Please design the shaft that lets a user open a steriliser's drain valve, low in the cabinet, from a knob on the deck. Heights are from the cross hole in the valve's stem. The stem is 8 mm in diameter, has a 3 mm cross hole and ends 11 mm above it; the valve's body begins 21 mm below it. The knob's cross hole, 3.1 mm, is at 616 mm. Its blind bore is 12.1 mm wide at the closed end, at 628 mm, and 12.5 at the mouth. Between 587 and 606 mm the shaft turns in a deck bush of 12.5 mm bore. The valve turns a quarter turn and needs up to 0.7 N m. The knob should not feel springy. Hot water passes through the valve, the cabinet can be damp, and the deck is wiped with ethanol. Yearly need: 600.

A tube suits this shaft better than a solid bar, because its own bore slips over the 8 mm valve stem and no socket has to be machined. I use 304 stainless tube, 12 mm outside with a 1.5 mm wall. It resists damp and ethanol, and runs in the 12.5 mm bush with 0.25 mm all round.

It is sawn to 640 mm. A 3 mm hole is drilled across it 12 mm from each end, which puts the holes 616 mm apart, as the stem and knob require. Spring pins through them carry the torque. The lower end surrounds 23 mm of the stem and stays clear of the valve's body; the upper end reaches the bottom of the knob's bore.

At 0.7 N m a pin presses on the tube's walls with 700 / 10.5 / (3 × 1.5) = 15 MPa. The tube twists by 700 × 616 / (77 000 × 1390) = 0.004 rad, about a quarter of a degree, which a hand will not notice.

CAD program (FreeCAD, mm):

```python
"""Drain rod, upright. z = 0 is its lower end, 12 mm below the cross hole in the valve's stem."""

import FreeCAD as App
import Part
from FreeCAD import Vector

ROD_D = 12
ROD_WALL = 1.5
ROD_L = 640
ROD_PIN = 12
Y = Vector(0, 1, 0)


rod = Part.makeCylinder(ROD_D / 2, ROD_L)
bore = Part.makeCylinder(ROD_D / 2 - ROD_WALL, ROD_L)
holes = [
    Part.makeCylinder(3 / 2, 2 * ROD_D, Vector(0, -ROD_D, z), Y)
    for z in (ROD_PIN, ROD_L - ROD_PIN)
]
rod = rod.cut(bore).cut(holes)

result = rod
Part.show(result)
```
